Behind a robot's moving head, a motor, a terminal strip and cable ends need a housing, which also carries the wire feeder. 300 a year.

Datum on the head's back plate (75.6 mm wide): x right from its middle as seen from the front, y back from its rear face, z up from its lower edge.

- Motor 56.4 mm square, 75 mm long, axis at (6, 166), pilot 38.1 mm. Its four M4 screws, on a 47.14 mm square, go into the plate.
- Feeder, 1.2 kg with reel, in front on four M3 screws at x = -70 and -58, z = 143 and 163.
- Terminal strip, two M3 screws at x = -101 and -43, z = 128.
- A cable chain ends on top, at z = 200: two M3 screws at x = 22, y = 65 and 75. The chain's lower run passes underneath, its top at z = 96.
- A separate lid closes the back and both ends. It is screwed to two M4 spacers, 85 mm long, whose studs go through the box into the plate at x = -30 and 10, z = 127.
- Cables pass through a 12 mm hole in the plate at x = 27, z = 127, out to the front at x = -98.5, z = 154, and up into the chain at x = -41, y = 70.

The box has to be light, because it travels with the head, yet the feeder hangs 20 mm and more beyond the back plate's edge. I fold one strip of 1.5 mm steel into a channel: front wall, top, a slanted lower front corner and a floor. The top, 85 mm deep, and the floor stiffen the front wall where the feeder pulls on it.

The front wall lies between plate and motor, so the motor's own screws clamp it. Its pilot hole is 38.5 mm, 0.2 mm clear all round. The 85 mm depth clears the 75 mm motor.

The floor is at z = 99, 3 mm over the chain. The chain's upper end and the terminal strip need thread in thin sheet, so their holes are 4.2 mm for clinch nuts. Round ports, 12 to 20 mm, take grommets for the cables.

Back and ends stay open for wiring. The strip is 143.2 mm long, which leaves the lid 0.4 mm at each end. Edges are tumbled before powder coating.

CAD program (FreeCAD, mm):

```python
"""Rear box. It houses the Z motor and the head's terminals, and carries the feeder and the chain's end.

x and z are the brief's; y counts from the back plate's front face, so the brief's y = 0 is y = 10 here.
"""

import math

import FreeCAD as App
import Part
from FreeCAD import Vector

RIGHT = Vector(1, 0, 0)
BACK = Vector(0, 1, 0)
FRONT = Vector(0, -1, 0)
DOWN = Vector(0, 0, -1)
CLEARANCE = {3: 3.4, 4: 4.5, 5: 5.5, 6: 6.6, 8: 9}
CLINCH_HOLE = 4.2
SHEET = 1.5


def grid(xs, ys, zs):
    return [(x, y, z) for x in xs for y in ys for z in zs]


def both(half, middle=0):
    return (middle - half, middle + half)


HEAD_PORT_D = 12
MOTOR57_SCREWS, MOTOR57_PILOT = grid(both(23.57), [0], both(23.57)), 38.1  # NEMA 23
Z_MOTOR = 166
Z_BELT = -6
HEAD_Y = 404
PLATE_T = 10
BOX_X, BOX_BACK, BOX_Z, BOX_SLANT = (-110, 37), 98, (99, 200), (20, 16)
BOX_SPACERS = grid((-30, 10), [PLATE_T], [127])
HEAD_PORT = (27, PLATE_T, 127)
LEAD_PORT, LEAD_PORT_D, CHAIN_PORT, CHAIN_PORT_D, LID_PLAY = (-98.5, PLATE_T, 154), 14, (-41, 80, BOX_Z[1]), 20, 0.4
TERMINAL_AT, TERMINAL_SCREWS = (-72, PLATE_T + SHEET, 128), grid(both(29), [0], [0])
FEEDER_AT = (-73, -34, 151)
FEEDER_FOOT_SCREWS = grid((3, 15), [0], (-8, 12))
CHAIN_Y = 484
CHAIN_END = 43
CHAIN_HEAD_SCREWS = grid([21], both(5), [0])


def shifted(points, x=0, y=0, z=0):
    return [(p[0] + x, p[1] + y, p[2] + z) for p in points]


def profile(corners, span):
    """An outline, drawn across x and extruded along it; each corner is a point and its radius."""
    edges = []
    last = corners[-1][0]
    for i, (p, radius) in enumerate(corners):
        start = end = p
        if radius:
            u = (corners[i - 1][0] - p).normalize()
            v = (corners[(i + 1) % len(corners)][0] - p).normalize()
            half = u.getAngle(v) / 2
            start = p + u * (radius / math.tan(half))
            end = p + v * (radius / math.tan(half))
            middle = p + (u + v).normalize() * (radius / math.sin(half) - radius)
        edges.append(Part.LineSegment(last, start).toShape())
        if radius:
            edges.append(Part.Arc(start, middle, end).toShape())
        last = end
    face = Part.Face(Part.Wire(edges))
    face.translate(RIGHT * min(span))
    return face.extrude(RIGHT * abs(span[1] - span[0]))


def holes(d, points, way, depth):
    return [Part.makeCylinder(d / 2, depth, Vector(*p), way) for p in points]


def sheet_faces(line, t, r):
    """Both faces of a sheet that lies to the left of a line and is bent to radius r at its corners."""
    ways = [(b - a).normalize() for a, b in zip(line, line[1:])]
    near, far = [], []
    for p, a, b in zip(line, ways[:1] + ways, ways + ways[-1:]):
        turn, across = a.cross(b).x, RIGHT.cross(a + b) * (t / (1 + a.dot(b)))
        radii = (0, 0) if abs(turn) < 1e-6 else (r + t, r) if turn > 0 else (r, r + t)
        near.append((p, radii[0]))
        far.append((p + across, radii[1]))
    return near, far


def folded(line, span, t=SHEET, r=SHEET):
    near, far = sheet_faces([Vector(0, y, z) for y, z in line], t, r)
    return profile(near + far[::-1], span)


def chain_head_screws():
    return [(CHAIN_END - x, CHAIN_Y - HEAD_Y + y, BOX_Z[1]) for x, y, _ in CHAIN_HEAD_SCREWS]


edge = BOX_BACK - 2 * SHEET
part = folded([(edge, BOX_Z[1]), (PLATE_T, BOX_Z[1]), (PLATE_T, BOX_Z[0] + BOX_SLANT[1]), (PLATE_T + BOX_SLANT[0], BOX_Z[0]), (edge, BOX_Z[0])], (BOX_X[0] + SHEET + LID_PLAY, BOX_X[1] - SHEET - LID_PLAY))
cutters = holes(MOTOR57_PILOT + 0.4, [(-Z_BELT, PLATE_T, Z_MOTOR)], BACK, SHEET)
cutters += holes(CLEARANCE[4], shifted(MOTOR57_SCREWS, -Z_BELT, PLATE_T, Z_MOTOR) + BOX_SPACERS, BACK, SHEET)
cutters += holes(CLEARANCE[3], shifted(FEEDER_FOOT_SCREWS, FEEDER_AT[0], PLATE_T, FEEDER_AT[2]), BACK, SHEET)
cutters += holes(HEAD_PORT_D, [HEAD_PORT], BACK, SHEET)
cutters += holes(LEAD_PORT_D, [LEAD_PORT], BACK, SHEET)
cutters += holes(CLINCH_HOLE, shifted(TERMINAL_SCREWS, *TERMINAL_AT), FRONT, SHEET)
cutters += holes(CHAIN_PORT_D, [CHAIN_PORT], DOWN, SHEET)
cutters += holes(CLINCH_HOLE, chain_head_screws(), DOWN, SHEET)

result = part.cut(cutters).removeSplitter()
Part.show(result)
```
